This piece holds the gearbox of a robot's drive wheel and slides up and down with it on two upright rods. 3,000 a year.

Datum: the wheel's axle, where it leaves the gearbox's mounting face; "out" is toward the wheel.
- Gearbox: 104 mm flange, 70 mm spigot 12 mm long, twelve M6 threads on a 90 mm circle, every 30 degrees from the horizontal.
- Rods: 20 mm, 120 mm to each side and 24 mm out.
- Each rod has a linear ball bearing, 32 mm outside and 80 mm long, with a flange in its middle that carries a spring. The flange's underside is 18 mm above the axle.
- Travel: 10 mm each way. Rubber stops meet the piece 18 mm below the axle at the rods and 90 mm above it in the middle.
- The wheel, 180 mm across, starts 17 mm out. A cover stands 48 mm out.
- Loads: 680 N upward and 410 N sideways at the tyre, 45 N m of drive torque.
- Both bearings must run freely together.

The job is a stiff bridge between two rods with the gearbox in its middle. A356, gravity die cast, gives plate and deep bosses in one piece at 3,000 a year, with side cores for the bearing holes.

The plate is 14 mm thick, which leaves 3 mm to the wheel. It is bored 70 mm for the spigot and takes six M6 screws, sunk 4 mm. A window lies above the bore.

The bosses reach 45 mm out, round rods at 24 mm, and stay inside the cover. Their ends are milled 18 mm above and below the axle: the upper face takes the bearing's flange, the lower one meets the rubber stop. The milled top edge at 90 mm meets the upper stop.

The bearing bores are 32.04 mm, which leaves room for retaining compound. Both are bored in one set-up, because bores out of parallel would bind on the rods.

The model, in CadQuery:

```python
"""Carrier. The origin is the brief's datum; z points out to the wheel, and y is up."""

import math
import cadquery as cq

SIDES = (-1, 1)  # the two rods along x
CLEAR = {3: 3.4, 4: 4.5, 5: 5.5, 6: 6.6, 8: 9, 10: 11}  # ISO 273 medium
LEAD = 0.5  # lead-in of bores and spigots
CAST_DRAFT = 2
DIE_STOCK = 1.5
MOUNT_Y = 258
CARRIER_T, CARRIER_TOP, CARRIER_BOSS, CARRIER_EYE = 14, 90, (22, -18, 18), 56
ROD_AT = (120, 282)
BUSHING_SEAT = 32.04
WHEEL_GEAR = dict(pilot=(70, 12), pcd=90, bolt=6)


def outline(points, radius):
    """A polygon with round corners."""
    return cq.Sketch().polygon([*points, points[0]]).vertices().fillet(radius)


def bored(d, depth, lead=LEAD):
    """A bore down from z = 0 with its lead-in."""
    r = d / 2
    points = [(0, 1), (r + lead, 1), (r + lead, 0), (r, -lead), (r, -depth), (0, -depth)]
    return cq.Workplane("XZ").polyline(points).close().revolve(360, (0, 0, 0), (0, 1, 0))


CARRIER_WINDOW = [(-34, 62), (34, 62), (26, 76), (-26, 76)]
ROD_OUT = ROD_AT[1] - MOUNT_Y


def carrier_plate():
    """A bridge from rod to rod that the reducer hangs in."""
    (r, low, high), stock = CARRIER_BOSS, DIE_STOCK
    half = [(-30, -CARRIER_EYE), (-CARRIER_EYE, -30), (-CARRIER_EYE - 6, low + 2), (-ROD_AT[0], low + 2), (-ROD_AT[0], high - 2), (-ROD_AT[0] + r + 9, high - 2), (-ROD_AT[0] + r + 14, high + 16), (-42, CARRIER_TOP + stock)]
    casting = (
        cq.Workplane("XY", origin=(0, 0, -stock))
        .placeSketch(outline([(-x, y) for x, y in half] + half[::-1], 4))
        .extrude(CARRIER_T + stock, taper=CAST_DRAFT)
    )
    window = (
        cq.Workplane("XY", origin=(0, 0, -stock - 1))
        .placeSketch(outline(CARRIER_WINDOW, 5))
        .extrude(CARRIER_T + stock + 2, taper=-CAST_DRAFT)
    )
    # the back and the top edge are machined flat
    machined = (
        cq.Workplane("XY")
        .box(400, CARRIER_TOP + 100, 20, centered=(True, False, False))
        .translate((0, -100, 0))
    )
    return casting.cut(window).intersect(machined)


def carrier_boss():
    """A drafted boss for a linear bearing, faced at both ends."""
    r, low, high = CARRIER_BOSS
    top = ROD_OUT + r - 1
    slope = math.tan(math.radians(CAST_DRAFT))
    foot = r + 1.5 - DIE_STOCK * slope
    head = r + 1.5 - (top + DIE_STOCK) * slope
    return (
        cq.Workplane("XZ")
        .polyline([(-foot, 0), (foot, 0), (head, top), (-head, top)])
        .close()
        .extrude((high - low) / 2, both=True)
        .edges("|Y and >Z")
        .fillet(16)
    )


r, low, high = CARRIER_BOSS
part = carrier_plate()
boss = carrier_boss()
for side in SIDES:
    part = part.union(boss.translate((side * ROD_AT[0], 0, 0)))

part = part.cut(bored(WHEEL_GEAR["pilot"][0], CARRIER_T + 1).rotate((0, 0, 0), (1, 0, 0), 180))
part = (
    part.copyWorkplane(cq.Workplane("XY", origin=(0, 0, CARRIER_T)))
    .polarArray(WHEEL_GEAR["pcd"] / 2, 30, 360, 6)
    .cboreHole(CLEAR[WHEEL_GEAR["bolt"]], 11, 4)
)

seat = bored(BUSHING_SEAT, high - low + 1).rotate((0, 0, 0), (1, 0, 0), -90)
for side in SIDES:
    part = part.cut(seat.translate((side * ROD_AT[0], high, ROD_OUT)))

result = part
```
